Design the removable label that names the circuit on the front of a rail-mounted relay.

- It is pushed by hand into a dark plastic cover and comes out forwards with a small screwdriver, to be used again.
- Datum: centre of the cover's opening, on the floor of a recess 1 mm deep. The label must not stand proud of the recess.
- Opening: 7 mm across x 3 mm high, through 5 mm of plastic, narrowing by 0.5° per side. Behind it, the space is free to 10 mm from the datum.
- Recess floor: 12.3 mm wide, and reaching 4.2 mm below the datum.
- A screwdriver ramp 4.6 mm wide and 0.9 mm deep comes down from above. Its deep end lies 2.7 to 2.8 mm above the datum, and the label's upper edge must overhang it.
- The air behind the cover may reach about 90 °C.
- Quantity: 50,000 a year.

The label has to go in by hand, hold, and come out again undamaged, so its legs must flex. White PA6 does that, bears 90 °C and shows up on a dark cover.

The face is 10.5 x 6 mm and 1 mm thick, which brings it flush with the recess. Its upper edge is 3 mm above the datum and overhangs the ramp's deep end by 0.2 to 0.3 mm, enough for a blade to get under.

Two legs, 0.7 mm thick and 2.6 mm wide, pass through the opening. Their barbs catch behind it by about 0.44 mm a side. Going in, each leg bends that far over 5.45 mm, a strain of 1.5 x 0.7 x 0.44 / 5.45² = 1.6%, which PA6 can take repeatedly. The barbs slope on both sides: the long slope leads them in, and the 45° slope behind lets them slip out when the label is pried.

At this quantity it is injection moulded. The mould opens along the legs' width, so the barbs need no slides.

CAD program (FreeCAD, mm):

```python
"""Marker tag."""

import FreeCAD as App
import Part
from FreeCAD import Vector

TAG = (10.5, 6, 1)
TAG_SOCKET, TAG_LEG, TAG_BARB = (7, 3, 5), (0.7, 2.6), 0.45

x, depth = TAG_SOCKET[0] / 2 - 0.05, TAG_SOCKET[2]

# snap legs, ramped both ways
profile = [(x, 0), (x - TAG_LEG[0], 0), (x - TAG_LEG[0], -depth - 2), (x - 0.1, -depth - 2),
           (x + TAG_BARB, -depth - 0.9), (x + TAG_BARB, -depth - TAG_BARB), (x, -depth), (x, 0)]
wire = Part.makePolygon([Vector(px, -TAG_LEG[1] / 2, pz) for px, pz in profile])
leg = Part.Face(wire).extrude(Vector(0, TAG_LEG[1], 0))
other_leg = leg.mirror(Vector(0, 0, 0), Vector(1, 0, 0))

plate = Part.makeBox(*TAG, Vector(-TAG[0] / 2, -TAG[1] / 2, 0))
tag = plate.multiFuse([leg, other_leg]).removeSplitter()

result = tag
Part.show(result)
```
